This part joins a server slide's outer rail to the casting that sits behind the front rack post. x runs back from the post, y from the centre line, z outward from the rail's back.

- Outer rail: 40 mm high, 1 mm strip, from x 24 back. Its sides are rounded about y 17.5, 5.6 mm inward. The chassis passes 9.5 mm inward.
- Casting: lies on the bracket's outer face, x 0 to 16, with two 3.5 mm pegs at x 14, y ±12.5, whose ends are set over flush.
- Latch: 1.5 mm strip in the layer z 0.5 to 2, swinging 11 degrees. It is 10.2 mm wide from the post back, 15.6 mm wide from x 21 to 34.3, and also fills that layer beyond y 14.9 ahead of x 7.2.

Loads: 464 N vertically and 125 N sideways. Total height at most 44.45 mm. Dry room, 100,000 a year.

I wrap the rail rather than only lying against it, so that its sides carry the vertical load and the rivets mainly hold it lengthwise. The bracket is a channel of 2 mm S355, pressed in a progressive die, tumbled and zinc plated. It is 81 mm long, which puts 57 mm round the rail with 0.05 mm of play a side. The lips lean in by 20 degrees over the rounded sides. Outside it measures 44.1 mm.

Four 3 mm rivets at x 46 and 72, y ±12, fix it. Even if they took all 464 N, on its lever of 59 mm, the worst would see about 480 N, or 68 MPa in shear.

The latch shares the web's layer, so the web opens for it: a slot 11 mm wide from the front edge, then a window 16 mm long and 16.4 mm wide. Over the first 9.5 mm the web is cut back to 29 mm, clear of the latch's sides. The peg holes are countersunk on the rail side, so the pegs finish flush. For the 125 N sideways I estimate 190 MPa, still to be tested.

CAD program (OpenSCAD, mm):

```openscad
/* Front bracket. Here x runs forward from the post and z inward from the rail's back, both opposite to the brief. */

$fn = 96;

RAIL_T = 1;
BRACKET_T = 2;
FRONT_LATCH_T = 1.5;
TIGHT_R = 0.8;
BRACKET_R = 1.6;
THICKNESS = 9.5;
HEIGHT = 40;
SNUG = 0.05;
RACE_R = 1.55;
BALL_Z = 5.6;
FRONT_BRACKET_L = 81;
BRACKET_LIP = 2.5;
LIP_ANGLE = 20;
FRONT_PLATE = [9.5, 29];
FRONT_WINDOW = [-35, -19];
FRONT_HOLES = [[-51, 3], [-62, 7], [-73, 3]];  // x, diameter
RIVET_HOLE = 3.1;
RIVET_Y = 12;
FRONT_RIVETS = [for (x = [-46, -72], y = [-RIVET_Y, RIVET_Y]) [x, y]];
SEAT_L = 16;
BACK_T = 4;
PIVOT_X = -25;
EAR_Y = 8.2;
PEGS = [for (y = [-12.5, 12.5]) [BACK_T / 2 - SEAT_L, y]];
PEG_D = 3.5;
PEG_SINK = 0.8;  // riveted over in the bracket
FORK_Y = 7.8;

eps = 0.01;

// points of an arc about c, from angle a to angle b
function arc(c, r, a, b) =
    let (n = ceil(abs(b - a) * $fn / 360))
    [for (i = [0:n]) let (w = a + (b - a) * i / n) c + r * [cos(w), sin(w)]];

module rounded_rect(size, r) {
    offset(r = r) offset(delta = -r) square(size, center = true);
}

// cuts a 2D shape through the bracket's floor
module through_floor() {
    translate([0, 0, -BRACKET_T - eps])
        linear_extrude(BRACKET_T + 2 * eps) children();
}

// Sleeve whose flanges wrap the outer rail's raceways, and run on as far as the latch.
module bracket(length, play, plate) {
    inside = RACE_R + RAIL_T + play;
    t = BRACKET_T / 2;
    y = HEIGHT / 2 + play + t;
    z = BALL_Z + (inside + t) * tan(LIP_ANGLE / 2);
    lip = [y - BRACKET_LIP * sin(LIP_ANGLE), z + BRACKET_LIP * cos(LIP_ANGLE)];
    across = t * [cos(LIP_ANGLE), sin(LIP_ANGLE)];

    // centres of the bends
    floor_bend = [y - t - BRACKET_R, BRACKET_R];
    lip_bend = [y - t - BRACKET_R, z - (t + BRACKET_R) * tan(LIP_ANGLE / 2)];

    // outside of the bends, then inside
    half = concat(
        arc(floor_bend, BRACKET_R + BRACKET_T, -90, 0),
        arc(lip_bend, BRACKET_R + BRACKET_T, 0, LIP_ANGLE),
        [lip + across, lip - across],
        arc(lip_bend, BRACKET_R, LIP_ANGLE, 0),
        arc(floor_bend, BRACKET_R, 0, -90)
    );
    other_half = [for (i = [len(half) - 1:-1:0]) [-half[i][0], half[i][1]]];

    difference() {
        translate([-length, 0, 0])
            rotate([90, 0, 90])
                linear_extrude(length) polygon(concat(half, other_half));

        // sides
        for (s = [-1, 1])
            translate([0, s * plate[1], -THICKNESS])
                linear_extrude(2 * THICKNESS)
                    rounded_rect([2 * plate[0], plate[1]], 0.4);

        // countersunk peg holes
        for (p = PEGS) translate(p) {
            r = (PEG_D + 0.1) / 2;
            through_floor() circle(r);
            translate([0, 0, -PEG_SINK])
                cylinder(h = PEG_SINK + eps, r1 = r, r2 = r + PEG_SINK + eps);
        }
    }
}

// the latch's tongue lies in this window, and in a slot under the seat
module window() {
    translate([(FRONT_WINDOW[0] + FRONT_WINDOW[1]) / 2, 0])
        rounded_rect([FRONT_WINDOW[1] - FRONT_WINDOW[0], 2 * EAR_Y], 1);
}

module slot() {
    square([-2 * PIVOT_X, 2 * (FORK_Y - FRONT_LATCH_T * (1 + TIGHT_R) + 0.4)], center = true);
}

difference() {
    bracket(FRONT_BRACKET_L, SNUG, FRONT_PLATE);
    through_floor() {
        window();
        slot();
        for (p = FRONT_RIVETS) translate(p) circle(d = RIVET_HOLE);
        for (h = FRONT_HOLES) translate([h[0], 0]) circle(d = h[1]);
    }
}
```
